- Passes a locknut's clamping force to the inner rings of a ball screw's bearings.
- Measured outward from the inner ring's face, the 12 mm journal has an undercut from 1.4 to 3.4 mm; its M12 x 1 thread starts there.
- The inner ring is about 17 mm across. Beyond that come the bearing's seal and outer ring, which stand still.
- The locknut is 20 mm across and needs full thread while it tightens.
- It carries 7.5 kN of clamping plus up to 4.3 kN when the motor stalls, and turns at up to 3,000 rpm.
- Both bearing rings must stay square to the shaft.
- Yearly need: 300.

The nut would run out of thread at 3.4 mm, so the ring is 4 mm long and stops it 0.6 mm earlier. It also keeps the 20 mm nut off the bearing's seal: at 16 mm outside, the spacer touches only the inner ring.

The bore is 12.05 mm and slides over the thread onto the journal. At the chamfered end, the weakest, the ring is 12.65 to 15.4 mm across, or 61 mm². The worst 11.8 kN makes 195 MPa there, which free-cutting steel bears.

It is turned, reamed and parted off. Both faces are then ground parallel, because a tilted face would bend the shaft as the nut is tightened.

The part in build123d (millimetres):

```python
"""Bearing spacer. The locknut bears on the end at z = 0; the chamfered end, at z = 4, lies on the inner ring's face."""

from build123d import *

SLEEVE_BORE = 12.05
SPACER_D, SPACER_L = 16.0, 4.0


def outline(corners, plane=Plane.XY):
    """A sketch from corners (u, v), or (u, v, radius) where they are rounded."""
    area = sum(a[0] * b[1] - a[1] * b[0] for a, b in zip(corners, corners[1:] + corners[:1]))
    with BuildSketch(plane) as sketch:
        Polygon(*[c[:2] for c in corners[::1 if area > 0 else -1]], align=None)
        for u, v, radius in (c for c in corners if len(c) == 3):
            fillet(sketch.vertices().sort_by_distance((u, v, 0))[0], radius)
    return sketch.sketch


def rectangle(u0, u1, v0, v1):
    return [(u0, v0), (u1, v0), (u1, v1), (u0, v1)]


def turned(profile, mode=Mode.ADD):
    """Revolves corners (diameter, z) about Z."""
    revolve(outline([(d / 2, *rest) for d, *rest in profile], Plane.XZ), Axis.Z, mode=mode)


with BuildPart() as spacer:
    turned(rectangle(SLEEVE_BORE, SPACER_D, 0, SPACER_L))
    chamfer(spacer.edges().group_by(Axis.Z)[-1], 0.3)

result = spacer.part
```
